- Returns a push button on a toy robot's chest and keeps it from rattling.
- Works between a flat circuit board and the back of the button's flange, 3.1 mm apart at rest. The button moves 0.55 mm toward the board.
- The flange is 14.4 mm across, with a 10.2 mm hollow in its middle.
- Inside that circle the board carries a switch, 5.2 mm square, and lamps whose light must reach the button.
- The button weighs under 1 g. The switch itself takes 1.6 N, and the return force should add little.
- It must stay in place while the chest is assembled over it.
- 30,000 a year, indoors.

With so little travel and almost no weight to return, a ring of soft foam does the work of a spring and also damps rattle. It is cut on a steel-rule die from self-adhesive sheet and sticks to the board, so it cannot shift during assembly.

The sheet is 3.5 mm thick in a 3.1 mm gap. It is squeezed by 0.4 mm at rest, which holds the button forward, and by 0.95 mm, or 27 per cent, when pressed.

The outside is 14 mm, just within the flange. The 10.4 mm bore clears the switch, whose corners lie on a 7.4 mm circle, and leaves the lamps an open way. The return force and the foam's set after years of squeeze are to be tested.

The part in OpenSCAD (millimetres):

```openscad
// Button cushion.

$fn = 96;

CUSHION_D = 14;
CUSHION_BORE = 10.4;
CUSHION_THICK = 3.5;

eps = 0.01;

difference() {
    cylinder(d = CUSHION_D, h = CUSHION_THICK);
    translate([0, 0, -eps])
        cylinder(d = CUSHION_BORE, h = CUSHION_THICK + 2 * eps);
}
```
